Gripper hoses plug in at the front of a palletizing robot's wrist, and this part holds their fittings: six air unions and one round signal socket, each with an M20 thread, a body up to 30 mm across and a 24 mm nut behind, with unions standing out 22 mm. It screws to an upright pad 60 mm wide and 64 mm high with four M6 on a 36 mm square. From the pad's centre, a motor's front lies 72 mm behind the pad's face, an arm of the wrist begins 86 mm to one side, nothing may stand out more than 145 mm to the other, and the tool's face is 144 mm below; people will tug on the hoses, and 200 a year are wanted.

Seven fittings need more width than the pad has, and their tails need space behind. I put them above the pad, on a 4 mm sheet that stands on a tab, 60 mm wide at its foot and 70 mm at its top.

In one flat row the plate would reach 160 mm to the open side, past the limit. I fold that part back by 45°. It then ends at about 136 mm, and the unions on it stay within 143 mm.

The folded wing is 98 mm long and holds the six unions in two columns, 36 mm apart, and three rows, 31 mm apart. A 24 mm nut is 27.7 mm over its corners, so neighbours just clear. The signal socket sits alone on the front.

S355MC sheet is cut by laser with all its holes, 20.4 mm for the fittings, and bent once at a 3 mm inside radius. At this volume no tool is worth making. Tumbling breaks the edges that hoses and hands meet.

A hard tug sets the sheet's thickness and its steel. 250 N straight out of the top outer union put 18 N m of bending and 30 N m of twist on the tab at its upper screws, where the holes leave 54 mm of width. In 3 mm DC01 that is about 390 MPa together, and DC01 yields at 280 MPa at most. In 4 mm S355MC it is 220 MPa against a yield of 355 MPa.

The part in build123d (millimetres):

```python
"""Port bracket. The origin is the wrist's pivot, with z up: the pad's centre lies at (372, 0, -96), its face looks to +x, and the open side is -y."""

import math
from typing import NamedTuple
from build123d import *

DRAFT = 1.5
PITCH = {3: 0.5, 4: 0.7, 5: 0.8, 6: 1, 8: 1.25, 10: 1.5, 12: 1.75, 14: 1.5, 16: 2, 27: 2, 36: 2}
CLEAR = {3: 3.4, 4: 4.5, 5: 5.5, 6: 6.6, 8: 9, 10: 11, 12: 13.5, 16: 17.5}
WAYS = {"+X": (1, 0, 0), "-X": (-1, 0, 0), "+Y": (0, 1, 0), "-Y": (0, -1, 0), "+Z": (0, 0, 1), "-Z": (0, 0, -1)}


class Eye(NamedTuple):
    """A circle that an outline wraps."""
    x: float
    y: float
    r: float


def polar(r, degrees):
    return r * math.cos(math.radians(degrees)), r * math.sin(math.radians(degrees))


def outline(points):
    """A face bounded by lines and tangent arcs. Anticlockwise; (x, y, r) is a corner of that radius."""
    if len(points) == 1:
        return Pos(points[0].x, points[0].y) * Face(Wire.make_circle(points[0].r))
    lines = []
    for p, q in zip(points, [*points[1:], points[0]]):
        r, s = (e.r if isinstance(e, Eye) else 0 for e in (p, q))
        a, b = Vector(p[0], p[1]), Vector(q[0], q[1])
        way = (b - a).normalized().rotate(Axis.Z, math.degrees(math.asin((r - s) / (b - a).length)))
        out = Vector(way.Y, -way.X)
        lines.append([a + out * r, b + out * s, way])
    arcs = []
    for k, p in enumerate(points):
        before, after = lines[k - 1], lines[k]
        if not isinstance(p, Eye):
            back = (p[2] if len(p) > 2 else 0) * math.tan(math.radians(before[2].get_angle(after[2])) / 2)
            before[1], after[0] = before[1] - before[2] * back, after[0] + after[2] * back
        if (before[1] - after[0]).length > 1e-6:
            arcs.append(Edge.make_tangent_arc(before[1], before[2], after[0]))
    return Face(Wire([*(Edge.make_line(a, b) for a, b, _ in lines), *arcs]))


def box(x0, x1, y0, y1, r=0):
    return [(x0, y0, r), (x1, y0, r), (x1, y1, r), (x0, y1, r)]


def creases(solid):
    """The edges at which two faces meet at an angle."""
    normals = {}
    for face in solid.faces():
        for edge in face.edges():
            normals.setdefault(edge, []).append(face.normal_at(edge @ 0.5))
    return [edge for edge, n in normals.items() if len(n) == 2 and n[0].get_angle(n[1]) > 15]


def rounded(solid, r):
    return solid.solid().fillet(r, creases(solid)) if r else solid


def slab(plane, points, low, high, edge=0, draft=DRAFT, within=None):
    """An outline drawn out from the parting plane to low and high with draft, trimmed to another body, its edges rounded."""
    face = outline(points)
    face = face if face.normal_at().Z > 0 else -face
    if draft:
        first, *rest = [Solid.extrude_taper(face if h > 0 else -face, (0, 0, h), draft) for h in (low, high) if h]
        solid = first.fuse(*rest) if rest else first
    else:
        solid = Solid.extrude(Pos(0, 0, low) * face, (0, 0, high - low))
    solid = plane.location * solid.solid()
    return rounded((solid & within).solid() if within else solid, edge)


def plan(points, z0, z1, parting=None, edge=0):
    """An outline seen from above (x, y), from z0 to z1; with a parting it has draft."""
    z = z0 if parting is None else parting
    return slab(Plane.XY.offset(z), points, z0 - z, z1 - z, edge, 0 if parting is None else DRAFT)


def spun(points, arc=360):
    """A half section (r, z) turned about z."""
    return Solid.revolve(Plane.XZ.location * outline(points), arc, Axis.Z)


def at(x, y, z, way="+Z"):
    """A place on a face: its z points out of the metal."""
    return Plane((x, y, z), x_dir=(0, 1, 0) if "X" in way else (1, 0, 0), z_dir=WAYS[way]).location


def along(place, z):
    return place * Pos(0, 0, z)


def grid(place, xs, ys):
    return [place * Pos(x, y) for x in xs for y in ys]


class Seat(NamedTuple):
    kind: str
    place: Location
    d: float
    depth: float
    lead: float = 0  # chamfer at the mouth, or the point of a tap's drill
    size: float = 0  # a flat's length, a groove's width, the depth of a tap's drill, or a cored diameter
    path: Wire = None  # an edge that is broken


def drilled(places, d, depth):
    return [Seat("drill", p, d, depth) for p in places]


FLAT_CORNER = 10  # what the cutter leaves


def seat_solid(s):
    r = s.d / 2
    if s.kind == "face":
        return Solid.make_cylinder(r, s.depth)
    if s.kind == "flat":
        return plan(box(-s.size / 2, s.size / 2, -r, r, FLAT_CORNER), 0, s.depth)
    if s.kind in ("groove", "ring"):
        inner, outer = r - s.size / 2, r + s.size / 2
        return spun([(inner, -s.depth), (outer, -s.depth), (outer, 0), *([(inner - s.lead, 0), (inner, -s.lead)] if s.lead else [(inner, 0)])])
    if s.kind == "edge":
        across = Plane(s.path @ 0, x_dir=(s.path % 0).cross(Vector(0, 0, 1)), z_dir=-(s.path % 0))
        return Solid.sweep(across.location * outline([(-2 * s.depth, s.depth), (s.depth, -2 * s.depth), (s.depth, s.depth)]), s.path)
    if s.kind == "mouth":
        return spun([(0, -2 * s.depth), (r - s.depth, -2 * s.depth), (r + s.depth, 0), (0, 0)])
    if s.kind == "tap":
        core = r - PITCH[s.d] / 2
        return spun([(0, -s.size - s.lead), (core, -s.size), (core, -s.depth), (r, -s.depth), (r, 0), (0, 0)] if s.size > s.depth else box(0, r, -s.depth, 0))
    return spun([(0, -s.depth), (r, -s.depth), *([(r, -s.lead), (r + s.lead, 0)] if s.lead else [(r, 0)]), (0, 0)])


def machine(seats):
    """Takes the seats and holes out of the part that is being built."""
    for kinds in (("face", "flat"), ("bore", "pocket", "groove", "ring", "sink"), ("lead", "drill", "ream", "tap", "edge"), ("mouth",)):
        if tools := [s.place * seat_solid(s) for s in seats if s.kind in kinds]:
            add(tools, mode=Mode.SUBTRACT)


BRACKET_AT, BRACKET_SCREWS = at(372, 0, -96, "+X"), ((-18, 18), (-18, 18))
SHEET_T = 4  # S355MC; in 3 mm DC01 the tab would yield under a hard tug on a hose
BULKHEAD_HOLE = 20.4
BEND_R, WING_ANGLE, WING, BRACKET_Y, BRACKET_Z, BRACKET_TAB = 3, 45, 98, (-62, 40), (-56, 42), (30, -126)
PORT_COLUMNS, PORT_ROWS, USER_Z = (36, 72), (24, -7, -38), 8
WING_PLANE = Plane((BRACKET_AT.position.X - BEND_R + polar(BEND_R, -WING_ANGLE)[0], BRACKET_Y[0] + polar(BEND_R, -WING_ANGLE)[1], 0),
                   x_dir=(*polar(1, 90 - WING_ANGLE), 0), z_dir=(*polar(1, -WING_ANGLE), 0))  # the wing's inner face
WRIST_PORTS = [WING_PLANE.location * Pos(-x, z, SHEET_T) for x in PORT_COLUMNS for z in PORT_ROWS]
WRIST_USER = at(BRACKET_AT.position.X + SHEET_T, 8, USER_Z, "+X")
BRACKET_FRONT = [(BRACKET_Y[0], BRACKET_Z[0]), (-BRACKET_TAB[0], BRACKET_Z[0], 5), (-BRACKET_TAB[0], BRACKET_TAB[1], 5), (BRACKET_TAB[0], BRACKET_TAB[1], 5),
                 (BRACKET_Y[1], BRACKET_Z[0], 5), (BRACKET_Y[1], BRACKET_Z[1], 5), (BRACKET_Y[0], BRACKET_Z[1])]  # (y, z)

x = BRACKET_AT.position.X
with BuildPart() as bracket:
    add(slab(Plane.YZ.offset(x), BRACKET_FRONT, 0, SHEET_T, draft=0))
    add(Pos(x - BEND_R, BRACKET_Y[0]) * Rot(0, 0, -WING_ANGLE) * spun(box(BEND_R, BEND_R + SHEET_T, *BRACKET_Z), WING_ANGLE))
    add(slab(WING_PLANE, [(-WING, BRACKET_Z[0], 5), (0, BRACKET_Z[0]), (0, BRACKET_Z[1]), (-WING, BRACKET_Z[1], 5)], 0, SHEET_T, draft=0))
    machine(drilled([*WRIST_PORTS, WRIST_USER], BULKHEAD_HOLE, SHEET_T) + drilled(grid(along(BRACKET_AT, SHEET_T), *BRACKET_SCREWS), CLEAR[6], SHEET_T))

result = bracket.part
```
